An encoder's read head has to stand behind a robot wrist's brake without touching it. Three of these parts carry it.

- Base: the motor carrier's back face, height 0, aluminium, 5 mm thick, with Ø4 reamed holes at 28 mm radius
- Brake: Ø47, 14 mm high, on the same centre
- Read head: three feet of Ø7, whose undersides should sit 22.5 mm above the base; one has a Ø4 hole, one a 4 × 4.4 mm slot and one a Ø4.4 hole, all 2.5 mm deep
- Shims of 4 × 8 mm under each foot, 0.5 mm nominal and 0.15 to 0.85 mm in all, set the air gap
- An M2 × 6 screw holds each foot from above, its head's seat at 26.5 mm
- The head must sit true to the holes and come off for service; it weighs 6 g
- Three joints per arm, 4,500 parts a year

With a 6 g head the load is nothing; position is the whole job. So I make a stepped dowel. It is sawn from Ø6 ground bar in free-cutting 303 stainless, turned at both ends in a collet and tapped. The bar's own surface stays as the body and needs no plating.

The root is Ø4.02 and 4.5 mm long, a press fit that doesn't come through the 5 mm plate. The Ø6 body leaves 28 − 3 − 23.5 = 1.5 mm to the brake.

The shoulder is at 22 mm, so the nominal 0.5 mm shim brings the foot to 22.5 mm. Above it a Ø3.98 tip, 2.5 mm long, passes through the shim and fits the Ø4 hole and the slot's width with 0.02 mm play. At the nominal shim it enters by 2 mm.

The M2 thread is 5.5 mm deep. The screw reaches down to 20.5 mm and engages 4 mm.

The model, in CadQuery:

```python
"""Small reader pillar."""

import cadquery as cq

PITCH = 0.4  # ISO 261 coarse
EDGE = 0.3
SNUG = 0.01
CODE_SEAT = 10
CODE_T = 1.5
READER_GAP = 0.5
SENSOR_T = 1
READER_Z = CODE_SEAT + CODE_T + READER_GAP + SENSOR_T
READER_FOOT_H = 4.5
READER_SHIM_T = 0.5  # DIN 988; stacked to 0.15 ... 0.85 in steps of 0.05 from the code rings' measured height, it sets the air gap
PILLAR_D, PILLAR_PIN, PILLAR_ROOT, PILLAR_TIP, PILLAR_GRIP = 6, 4, 4.5, 2.5, 0.02  # the read head's pillars, beside the brake
PILLAR_SCREW, PILLAR_THREAD = 2, 5.5
BRAKE_WIDTH = 14


def drill_depth(thread):
    return thread + 2.5 * PITCH


def make_reader_pillar(pillar_h):
    """A stepped dowel: its root is pressed into a hole that is reamed true to the rear bearing's seat, and its tip pilots the read head."""
    root, tip = PILLAR_PIN + PILLAR_GRIP, PILLAR_PIN - 2 * SNUG
    part = (
        cq.Workplane("XY", origin=(0, 0, -PILLAR_ROOT))
        .circle(root / 2).extrude(PILLAR_ROOT)
        .faces("<Z").edges().chamfer(EDGE)
        .faces(">Z").workplane().circle(PILLAR_D / 2).extrude(pillar_h)
        .faces(">Z").workplane().circle(tip / 2).extrude(PILLAR_TIP)
        .faces(">Z").edges().chamfer(EDGE)
    )
    # Blind threads, with the tap drill's run-out.
    return (
        part.faces(">Z").workplane().hole(PILLAR_SCREW, PILLAR_THREAD)
        .faces(">Z").workplane().hole(PILLAR_SCREW - PITCH, drill_depth(PILLAR_THREAD))
    )


result = make_reader_pillar(BRAKE_WIDTH + READER_Z - READER_FOOT_H - READER_SHIM_T)
```
